A 35 mm air and cable conduit ends beside a robot's vacuum gripper and needs a firm anchor on the gripper's stem, a stainless tube 28.575 mm in diameter. Heights are from the gripper's plate, and directions are seen looking outward from the stem. The conduit's M32 fitting, held by a locknut, sits 146 mm out, 27 mm to the right and 191 mm up, and points right, raised 20°, so that the hose comes in from above. An ejector stands 94 mm out and 60 mm to the left; as it is screwed in, its inlet sweeps a radius of 28 mm, about 160 mm up. The hose pulls with up to 100 N. The anchor is welded to the stem. Make 200 a year.

Welding to a stainless stem calls for the same metal, so this is 304 sheet, 4.76 mm thick, laser-cut and bent once. A flat arm, 50 mm wide, slips over the stem through a 28.8 mm hole at a height of 150 mm. Half its width is 25 mm, and the ejector's inlet comes within 60 - 28 = 32 mm, which leaves about 7 mm as it turns.

At the outer end the sheet runs 42 mm to the right and folds up into a tab with a 6 mm inside radius. The tab leans 20° from upright, which gives the fitting its angle, and has a 32.4 mm hole for the M32 thread.

A pull of 100 N at 146 mm bends the arm at the stem's edge with 100 × 132 = 13,200 N mm; over 50 × 4.76² / 6 = 189 mm³ that is 70 MPa. The free corners are rounded, 12 mm on the tab.

CAD program (FreeCAD, mm):

```python
"""Hose strut. The origin is on the stem's axis at the arm's underside, 150 mm above the gripper's plate.
-Y is outward and -X to the right; the strut is drawn before its turn about the stem."""

import math
import FreeCAD as App
import Part
from FreeCAD import Vector

STEM_D = 28.575
t, w, reach, fold, tab, hole, lean = 4.76, 50, 146, 42, 72, 44, 20
CONDUIT_M = 32
X, Y, Z = Vector(1, 0, 0), Vector(0, 1, 0), Vector(0, 0, 1)

up = X * math.sin(math.radians(lean)) + Z * math.cos(math.radians(lean))
out = up.cross(Y)
face = up * hole - X * fold - Y * reach
tip = up * tab - X * fold

# The arm, with one corner left square at the fold
arm = Part.makeBox(w, reach + w, t, Vector(-w / 2, -reach - w / 2, 0))
corners = [e for e in arm.Edges
           if e.BoundBox.ZLength > t / 2 and (e.CenterOfMass.x > 0 or e.CenterOfMass.y > 0)]
arm = arm.makeFillet(15, corners)

# The section of the folded sheet, bent with inside radius r
r = 6
bend = X * ((r + t) / math.tan(math.radians((90 - lean) / 2)) - fold) + Z * (r + t)
middle = (out - Z).normalize()
section = Part.Wire([
    Part.LineSegment(Vector(0, 0, 0), bend - Z * (r + t)).toShape(),
    Part.Arc(bend - Z * (r + t), bend + middle * (r + t), bend + out * (r + t)).toShape(),
    Part.LineSegment(bend + out * (r + t), tip).toShape(),
    Part.LineSegment(tip, tip - out * t).toShape(),
    Part.LineSegment(tip - out * t, bend + out * r).toShape(),
    Part.Arc(bend + out * r, bend + middle * r, bend - Z * r).toShape(),
    Part.LineSegment(bend - Z * r, Vector(0, 0, t)).toShape(),
    Part.LineSegment(Vector(0, 0, t), Vector(0, 0, 0)).toShape(),
])
folded = Part.Face(section).extrude(Y * w)
folded.translate(Y * (-reach - w / 2))
corners = [e for e in folded.Edges if e.CenterOfMass.z > tip.z - t and e.Length < w / 2]
folded = folded.makeFillet(12, corners)

strut = arm.fuse(folded).removeSplitter()
strut = strut.cut(Part.makeCylinder(STEM_D / 2 + 0.1, 4 * t, Z * (-2 * t)))
strut = strut.cut(Part.makeCylinder(CONDUIT_M / 2 + 0.2, 3 * t, face - out * (1.5 * t), out))

result = strut
Part.show(result)
```
